A drone's battery drops in from above and has to lock at both ends by itself. One pull on a knob frees both.

In mm, y to the rear, z up:

- Hull catches have their undersides at z = 157. The front one's edge is at y = -74.5, with room ahead to -77.9. The rear one's edge is at y = 86, with room forward to 83.3.
- The battery case offers support at z = 152 (y = -74 to -68.5) and at z = 164.5 (y = 79.5 to 85). Its front wall, y = -74 to -72.5, has a window 5.6 wide, from z = 152 to 157.3.
- Between them the cells reach z = 161.7, and a board at y = -55 reaches 154.
- The lid leaves a way 5.6 wide, up to z = 171.3, with an opening above it at y = 83.2 to 92.8, toward the knob. Ahead of y = -44 its roof slopes from z = 172.2 down to 164.5 at y = -72.5.
- The knob's carrier is screwed on at y = 86, z = 176. Stroke: 4 rearward, against springs of 4 N at rest and 7 N at its end.
- Upward load: about 100 N in all, from lifting springs, a foam seal, and the pack's weight with the aircraft upside down.
- Rain and grit; 120 a year.

Two separate bolts would need a linkage. One strip the length of the pack does both jobs, and because it lies on the case at both ends it can't cock. Acetal slides dry on plastic. The profile is flat, so the laser cuts it from 5 mm sheet, with 0.3 mm of play on each side. Only the screw's pilot hole is drilled.

A bolt in front and a hook behind each reach 2.4 mm past their catch, and the 4 mm stroke clears them. Below, both are ramped, so pushing the pack down drives the strip back. A 0.5 mm chamfer on top draws it under the catch again if it has lifted. That leaves 1.9 mm of flat at each end: 100 / (2 x 1.9 x 5) = 5.3 MPa.

The middle rises to z = 162.8, over the cells. The hook's leg is 5 mm wide, with a 1.2 mm radius in its inner corner.

The part in CadQuery (millimetres):

```python
"""Latch slide. Lies on the case at both ends, so that it cannot cock; the ramps let the pack click in. Drawn flat: x is the aircraft's y, y the height."""

import cadquery as cq

BAY_FRONT = -74.5
BAY_REAR = 81.5
PCB_T = 1.6
CASE_PLAY = 0.5
CASE_WALL = 1.5
CASE_TOP = 163
CASE_FRONT = BAY_FRONT + CASE_PLAY
CASE_REAR = BAY_REAR - CASE_PLAY
RIM_Z = CASE_TOP + CASE_WALL
CELL_SIZE = (11.6, 130, 54)
CELL_Y = 13.5
END_PAD = (60, 12, 3)
CELL_FRONT = CELL_Y - CELL_SIZE[1] / 2
BMS_Y = CELL_FRONT - END_PAD[2] - PCB_T / 2
ROOF_FRONT = -45
LATCH_TRAVEL = 4
LATCH_PLAY = 0.3
SLIDE_T, SLIDE_Z, TANG_Y, TANG_Z = 5, (162.8, 171), 86, 176  # the slide runs the pack's length, with a bolt in front and a hook behind
HOOK_Z, CATCH_Z, CATCH_Y, BARB, BARB_LAND = 152, 157, 86, 2.4, 1
BARB_LEAD = 0.5  # lead-in at the foot of each barb's ramp, and on its top edge, which draws a lifted slide down under the catch
PILOT_D = 1.75
PILOT_L = 7

(under, top), bolt, hook, tang = SLIDE_Z, BAY_FRONT + LATCH_PLAY, CATCH_Y + LATCH_PLAY, SLIDE_T / 2
knee, step = BMS_Y - LATCH_TRAVEL, CASE_REAR - 2 * LATCH_TRAVEL


def barb(root):
    tip = root - LATCH_PLAY - BARB
    return [(root + BARB_LEAD, HOOK_Z), (tip, CATCH_Z - BARB_LAND), (tip, CATCH_Z - BARB_LEAD), (tip + BARB_LEAD, CATCH_Z)]


upper = [(CASE_FRONT + 2 * CASE_WALL, CATCH_Z), (knee, top - 3.5), (ROOF_FRONT + 2, top), (TANG_Y - tang, top), (TANG_Y - tang, TANG_Z), (TANG_Y + tang, TANG_Z), (TANG_Y + tang, top), (hook + SLIDE_T, top)]
lower = [(hook, CATCH_Z), (hook, RIM_Z), (step, RIM_Z), (step - 3, under), (knee + 1, under), (knee - 4, HOOK_Z)]
slide = (
    cq.Workplane("XY")
    .polyline([*barb(bolt), *upper, (hook + SLIDE_T, HOOK_Z), *barb(hook), *lower])
    .close()
    .extrude(SLIDE_T)
    .edges("|Z")
    .edges(cq.selectors.NearestToPointSelector((hook, RIM_Z, SLIDE_T / 2)))
    .fillet(1.2)
)
pilot = cq.Workplane("XZ", origin=(TANG_Y, TANG_Z, SLIDE_T / 2)).circle(PILOT_D / 2).extrude(PILOT_L)

result = slide.cut(pilot)
```
